- Job: brace the two side plates of a rover's welded steel tub against each other above the rear axle.
- Side plates: inner faces 388 mm apart.
- Seat: the top edges of two upright bulkheads, 8 mm thick, centred 99 mm each side of the middle. Heights below count from these edges.
- Two drive chains, 17 mm wide over their pins, run fore and aft 68 mm each side of the middle. Directly over the axle their tops lie within 1 mm of the seat's height. 40 mm ahead of or behind it they are at least 3.6 mm below.
- Battery guides lie 6 mm above the seat, along both side plates.
- Load: wheel loads tilt the axle flanges and press each side plate inward with up to 2.4 kN.
- It joins a welded frame that is coated afterwards. 50 a year.

The tie works in compression between two plates, so a flat strip that fills the 388 mm is enough. I cut it by laser from 4 mm S235, which welds to the rest of the frame. At 4 mm it stays 2 mm under the battery guides. The welds go on from below, so no bead uses up that gap.

The chains' tops run level with the seat to within 1 mm, so a plain strip would rub on them as they shake. Two windows of 40 × 80 mm, centred over the axle, let them through. By the ends of the windows the chains have dropped clear.

The strip is 120 mm wide, which leaves 20 mm of steel ahead of and behind each window. There the stress is 2,400 N / (40 × 4 mm²) = 15 MPa. The bulkheads hold the strip at two places, which shortens the length that could buckle.

CAD program (FreeCAD, mm):

```python
"""Axle tie. Lies on the rear bulkheads, and braces the side plates against each other where the axle flanges press on them. It is welded from below, clear of the drawer guides."""

import FreeCAD as App
import Part
from FreeCAD import Vector

TUB_HALF = 200
SIDE_T = 6
TUB_IN = TUB_HALF - SIDE_T
CHAIN_X = 68
AXLE_TIE, CHAIN_WINDOW = (120, 4), (40, 80)  # width and thickness of the plate over the rear axle; its windows, across and along the chains

width, t = AXLE_TIE
tie = Part.makeBox(2 * TUB_IN, width, t, Vector(-TUB_IN, -width / 2, 0))

across, along = CHAIN_WINDOW
for x in (-CHAIN_X, CHAIN_X):
    window = Part.makeBox(across, along, t, Vector(x - across / 2, -along / 2, 0))
    corners = [e for e in window.Edges if e.BoundBox.ZLength > t / 2]
    tie = tie.cut(window.makeFillet(8, corners))

result = tie
Part.show(result)
```
